The tilting mast of a seabed probe has two side plates; this is the right one. Twelve a year, for sea water.

Datum: pivot axis, mast lying level; distances rearward, then up.
- Pivot hub: 21.97 pilot, four M4 on a 34 circle at 45°.
- End plates, 8 thick: M4 threads at −54 and 507; 32 and 56 up.
- Rest bar: M5 at 474; 27.75.
- Antenna bracket, outside: M4 threads at 155; 28 and 62 up.
- Inside, a carriage passes 1.5 from the plate, from 50 up.
- A light bracket crosses the plate's path from −50 to −45, up to 5 above the axis.

Drawing a stuck probe pulls 1,000 N along a line 96 above the pivot, shared by both side plates.

The plate is a long beam with a hub at one end. I laser-cut it from 4 mm 6061-T6, then ream the hub's hole to 22, since that seat lines up the mast.

The beam is 50 high, from 20 to 70 above the pivot. The pull lies 51 above its middle, so each plate bends with 500 × 0.051 = 25 N m. With the slots taken out, that and the direct pull give about 26 MPa.

Only round the hub does the plate reach below the axis, to −26. Its front edge slants up again to stay clear of the light bracket.

The antenna bracket's screws go in from the inside. Their heads are countersunk, because the carriage has just 1.5 to spare. Pairs of slanted slots run along the beam at 24 pitch and leave out the strip where those screws sit.

The model, in FreeCAD:

```python
"""Right cheek."""

import math
import FreeCAD as App
import Part
from FreeCAD import Vector

CLEAR = {3: 3.4, 4: 4.5, 5: 5.5, 6: 6.6, 8: 9}
SUNK = {4: 9.2, 5: 11.4}  # countersinks for ISO 10642
SPACER_D = 10
PIVOT_Y = -214
PIVOT_Z = 403
HULL_Z = 283
CLAMP_YS = (-25, 260)
STRAP_PAD = 107
MAST_HUB_PCD = 34
MAST_HUB_PILOT = 22
STOWED = 1.3  # degrees nose up
CHEEK_T = 4
CHEEK_LOW = 20
CHEEK_TOP = 70
END_T = 8
MAST_FRONT, MAST_REAR, CHEEK_SCREW_ZS = -58, 511, (32, 56)
REST_Y, BUFFER_H = CLAMP_YS[1] - PIVOT_Y, 25
REST_Z = (HULL_Z + STRAP_PAD + BUFFER_H + SPACER_D / 2 - PIVOT_Z) + REST_Y * math.sin(math.radians(STOWED))
BEZEL_T = 6
POD_Y = 43
POD_L = 94
POD_LID_T = 8
POD_REAR = POD_Y + BEZEL_T + POD_L + POD_LID_T
POD_BRACKET_T, POD_SCREW_ZS = 8, (28, 62)


def polar(r, angle):
    return r * math.cos(math.radians(angle)), r * math.sin(math.radians(angle))


def spaced(count, start=0):
    return [start + 360 * k / count for k in range(count)]


def circle_of(pcd, angles):
    return [polar(pcd / 2, a) for a in angles]


def outline(*points):
    """A closed outline; the third number rounds that corner."""
    corners = []
    for i, (x, y, r) in enumerate(points):
        corner = Vector(x, y, 0)
        back = (Vector(*points[i - 1][:2], 0) - corner).normalize()
        ahead = (Vector(*points[(i + 1) % len(points)][:2], 0) - corner).normalize()
        half = back.getAngle(ahead) / 2
        inward = (back + ahead).normalize()
        reach = r / math.tan(half)
        middle = corner + inward * (r / math.sin(half) - r)
        corners.append((corner + back * reach, middle, corner + ahead * reach))
    edges = []
    for i, (start, middle, end) in enumerate(corners):
        edges.append(Part.Arc(start, middle, end).toShape())
        edges.append(Part.LineSegment(end, corners[(i + 1) % len(corners)][0]).toShape())
    return Part.Face(Part.Wire(edges))


def slot(x, y, length, width, angle):
    centre = Vector(x, y, 0)
    along = Vector(*polar(1, angle), 0)
    side = Vector(*polar(width / 2, angle + 90), 0)
    run = along * ((length - width) / 2)
    tip = along * (length / 2)
    a, b = centre - run - side, centre + run - side
    c, d = centre + run + side, centre - run + side
    wire = Part.Wire([
        Part.LineSegment(a, b).toShape(),
        Part.Arc(b, centre + tip, c).toShape(),
        Part.LineSegment(c, d).toShape(),
        Part.Arc(d, centre - tip, a).toShape(),
    ])
    return Part.Face(wire).extrude(Vector(0, 0, CHEEK_T))


def drilled(d, places):
    return [Part.makeCylinder(d / 2, CHEEK_T, Vector(x, y, 0)) for x, y in places]


END_YS = (MAST_FRONT + END_T / 2, MAST_REAR - END_T / 2)
POD_SCREWS = [(POD_REAR + POD_BRACKET_T / 2, z) for z in POD_SCREW_ZS]

front, rear = MAST_FRONT - 2, MAST_REAR + 2
profile = outline((front, CHEEK_TOP, 2), (front, CHEEK_LOW, 2), (-45, CHEEK_LOW, 3), (-28, -26, 8), (32, -26, 12), (75, CHEEK_LOW, 20), (rear, CHEEK_LOW, 2), (rear, CHEEK_TOP, 2))
plate = profile.extrude(Vector(0, 0, CHEEK_T))

cuts = []
for y in range(0, 460, 24):  # chevrons
    if abs(y - POD_SCREWS[0][0]) > 17:
        cuts += [slot(y, 57, 20, 4.5, -45), slot(y, 36, 20, 4.5, 45)]

cuts += drilled(MAST_HUB_PILOT, [(0, 0)])
cuts += drilled(CLEAR[4], circle_of(MAST_HUB_PCD, spaced(4, 45)) + [(y, z) for y in END_YS for z in CHEEK_SCREW_ZS])
cuts += drilled(CLEAR[5], [(REST_Y, REST_Z)])

# sunk, so that the carriage passes
cuts += drilled(CLEAR[4], POD_SCREWS)
plate = plate.cut(cuts)
sink = (SUNK[4] - CLEAR[4]) / 2
plate = plate.cut([Part.makeCone(CLEAR[4] / 2, SUNK[4] / 2, sink, Vector(y, z, CHEEK_T - sink)) for y, z in POD_SCREWS])

result = plate
Part.show(result)
```
